One of two side walls of a drone's battery bay; 100 of this hand a year. Datum: centre of the aircraft, x outward to this side, y aft, z up.

- Battery tray: slides along y, 97.8 mm wide about x 0, its underside at z -62. This wall guides and carries one side of it.
- Deck above: underside at z 11, M3 clearance holes at x 57.5, y ±16.
- Hull floor: M3 inserts in posts at x 44, y -72 and 80, tops at z -63.5.
- Upright power board and its plug bracket in the nose: the board's rear face is at y -107, with M3 screws at x 42, z -53 and -39.
- A 3 mm catch pin rises through the floor into the tray at x 40.5, y 66.
- Forks of two arms, under the deck outside this wall: they reach in to x 51.7, and begin at y ±26.2.
- Load: half of a 2.6 kg battery unit at 6 g, 77 N down.
- Dry inside the hull.

Four neighbours meet this wall in three planes, so I make it one folded sheet: 1.5 mm 5052, which takes a 1.5 mm inside bend without cracking. Laser cutting and folding need no special tool.

The wall stands at x 49.5, which leaves the tray 0.6 mm a side. At the bottom it turns inward as a 14 mm rail. With 77 N at the rail's inner edge, 12.5 mm from the wall, the bend sees about 15 N/mm² over its 172 mm length. The rail's two screws are countersunk, so the tray slides over them. Their seats come within 0.6 mm of the bend, which would pull them out of shape, so they are sunk after folding, with a 90° countersink at most 10 mm across and long enough to reach down beside the 62 mm of wall.

At the top a flange 52 mm long turns outward under the deck, clear of the battery, with two clinch nuts for screws from above. At the front a tab turns inward behind the power board, with two 3.4 mm holes. A 7 mm notch in the rail lets the catch pin through.

The model, in build123d:

```python
"""Left bulkhead."""

import math
from build123d import *

BAY_HALF, BAY_FLOOR, BAY_TOP = 49.5, -62, 11  # BAY_TOP leaves 3.5 over the strapped battery, in case it swells
BULKHEAD_T, BULKHEAD_R, BULKHEAD_Y, RAIL_W, FLANGE_W, FLANGE_Y = 1.5, 1.5, (-84, 88), 14, 14, (-26, 26)
BULKHEAD_X = BAY_HALF + BULKHEAD_T
RAIL_X, RAIL_SCREW_Y, RAIL_NOTCH, TAB_Z = 44, (-72, 80), 7, (-57, -34)
RAIL_Z = BAY_FLOOR - BULKHEAD_T
DECK_X = 57.5
DECK_SCREW_Y = (-16, 16)
CLINCH_HOLE = 4.2
PLUG_Z = -34
CATCH_X = 40.5
CATCH_Y = 66
POWER_Y = -107
POWER_HOLES = [(s * 42, z) for s in (-1, 1) for z in (-19, -5)]
UP = (0, 0, 1)
DOWN = (0, 0, -1)
AFT = (0, 1, 0)
STAND = (Align.CENTER, Align.CENTER, Align.MIN)


def facing(at, way):
    return Plane(at, z_dir=way).location


def boss(at, way, d, height, mode=Mode.ADD):
    with Locations(facing(at, way)):
        Cylinder(d / 2, height, align=STAND, mode=mode)


def bore(at, way, d, depth):
    boss(at, way, d, depth, Mode.SUBTRACT)


def countersink(at, way, d):
    """Seat of an ISO 10642 head."""
    with Locations(facing(at, way)):
        Cone(1.12 * d + 0.05, d / 2, 0.62 * d + 0.05, align=STAND, mode=Mode.SUBTRACT)


def block(x, y, z, mode=Mode.ADD):
    with Locations((min(x), min(y), min(z))):
        Box(abs(x[1] - x[0]), abs(y[1] - y[0]), abs(z[1] - z[0]), align=Align.MIN, mode=mode)


def bent_strip(path, thickness, radius, plane):
    """Section of a bent sheet along the centre line of its thickness."""
    with BuildSketch(plane) as section:
        with BuildLine():
            FilletPolyline(*path, radius=radius + thickness / 2)
            offset(amount=thickness / 2, side=Side.BOTH, kind=Kind.INTERSECTION)
        make_face()
        for end, before in ((path[0], path[1]), (path[-1], path[-2])):
            way = Vector(end) - Vector(before)
            with Locations(Pos(*end) * Rot(0, 0, math.degrees(math.atan2(way.Y, way.X)))):
                Rectangle(thickness, 1.2 * thickness, align=(Align.MIN, Align.CENTER), mode=Mode.SUBTRACT)
    return section.sketch


side = 1

t, x = BULKHEAD_T, BULKHEAD_X - BULKHEAD_T / 2
path = [(BULKHEAD_X - RAIL_W, BAY_FLOOR - t / 2), (x, BAY_FLOOR - t / 2), (x, BAY_TOP - t / 2), (BAY_HALF + FLANGE_W, BAY_TOP - t / 2)]
tab = [(x, BULKHEAD_Y[0] + 1), (x, POWER_Y + t / 2), (BULKHEAD_X - RAIL_W, POWER_Y + t / 2)]
with BuildPart() as wall:
    extrude(bent_strip(path, t, BULKHEAD_R, Plane.XZ.offset(-BULKHEAD_Y[0])), BULKHEAD_Y[1] - BULKHEAD_Y[0], dir=AFT)
    for ends in zip(BULKHEAD_Y, FLANGE_Y):
        block((0, 100), ends, (0, 20), Mode.SUBTRACT)
    extrude(bent_strip(tab, t, BULKHEAD_R, Plane.XY.offset(TAB_Z[0])), TAB_Z[1] - TAB_Z[0], dir=UP)
    for y in DECK_SCREW_Y:
        bore((DECK_X, y, BAY_TOP), DOWN, CLINCH_HOLE, t)
    for x, z in POWER_HOLES[2:]:
        bore((x, POWER_Y, PLUG_Z + z), AFT, 3.4, t)
    for y in RAIL_SCREW_Y:
        bore((RAIL_X, y, BAY_FLOOR), DOWN, 4, t)
        countersink((RAIL_X, y, BAY_FLOOR), DOWN, 3)
    if side * CATCH_X > 0:
        block((0, CATCH_X + RAIL_NOTCH / 2), (CATCH_Y - RAIL_NOTCH / 2, CATCH_Y + RAIL_NOTCH / 2), (RAIL_Z, BAY_FLOOR), Mode.SUBTRACT)
    if side < 0:
        mirror(about=Plane.YZ, mode=Mode.REPLACE)

result = wall.part
```
